- This block gives lift in the upper hull of an underwater vehicle: at least 5.5 kg net in sea water.
- Datum: hull axis, u to port, v up, in mm.
- Its bay is 105 long. Neighbouring blocks bear on both end faces, and the skin's inner radius is 167.
- Two rails run through the bay, from u = 55 to 61 on each side, with top edges at v = -83. The block is lowered over them from above.
- Two M6 tie rods at (±137, -33) clamp the row of blocks.
- A bundle of cables enters through a 32 opening at (-38, 122) and leaves toward another at (-75, 62). It must lie free between them.
- Depth 150 m, so 1.5 MPa all round.
- Two needed a year.

Lift comes from volume, so I fill the bay and cut away only what the neighbours need. Closed-cell foam of 0.15 kg/l, good for 150 m, is milled from a sawn slab 105 thick.

The radius is 166, which leaves 1 to the skin. Two slots 23 wide, open at the bottom, drop over the rails. They rise to v = -68, 15 above the rail edges, and leave a keel of foam between the rails.

The cables cross the upper starboard quarter, so everything beyond u = -16 and above v = 42 is cut away. That clears the two cable openings by 6 at the side and 4 below. Inside corners have a radius of 11 for a stout cutter. The rod holes are 12, loose on M6, so the block needs no close fit.

About 69,800 mm² of section over 105 gives 7.3 litres, and 7.3 x (1.027 - 0.15) = 6.4 kg of lift.

The part in CadQuery (millimetres):

```python
"""Window float."""

import cadquery as cq

ROD_U, ROD_V = 137, -33
BULKHEAD_T = 15
THRUSTER_BULKHEAD_X = 45
MAST_BULKHEAD_X = 378
FLOAT_R, SLAB, FLOAT_CORNER, FLOAT_HOLE = 166, 108, 11, 12
SPINE_U, RAIL_SLOT_W, RAIL_SLOT_V = 73, 23, -68
HALF_FLOAT_T = (MAST_BULKHEAD_X - SLAB - THRUSTER_BULKHEAD_X - BULKHEAD_T) / 2


def window(x0, x1, y0, y1, radius):
    return (
        cq.Workplane("XY")
        .center((x0 + x1) / 2, (y0 + y1) / 2)
        .rect(x1 - x0, y1 - y0)
        .extrude(HALF_FLOAT_T)
        .edges("|Z")
        .fillet(radius)
    )


ROD_PLACES = [(-ROD_U, ROD_V), (ROD_U, ROD_V)]
FAR = 200


def rail_slots():
    """They leave a keel of foam between the rails."""
    slot = window(SPINE_U - RAIL_SLOT_W, SPINE_U, -FAR, RAIL_SLOT_V, FLOAT_CORNER)
    return slot.mirror("YZ", union=True)


def make_window_float():
    return (
        cq.Workplane("XY")
        .circle(FLOAT_R)
        .pushPoints(ROD_PLACES)
        .circle(FLOAT_HOLE / 2)
        .extrude(HALF_FLOAT_T)
        .cut(rail_slots())
        .cut(window(-FAR, -16, 42, FAR, FLOAT_CORNER))
    )


result = make_window_float()
```
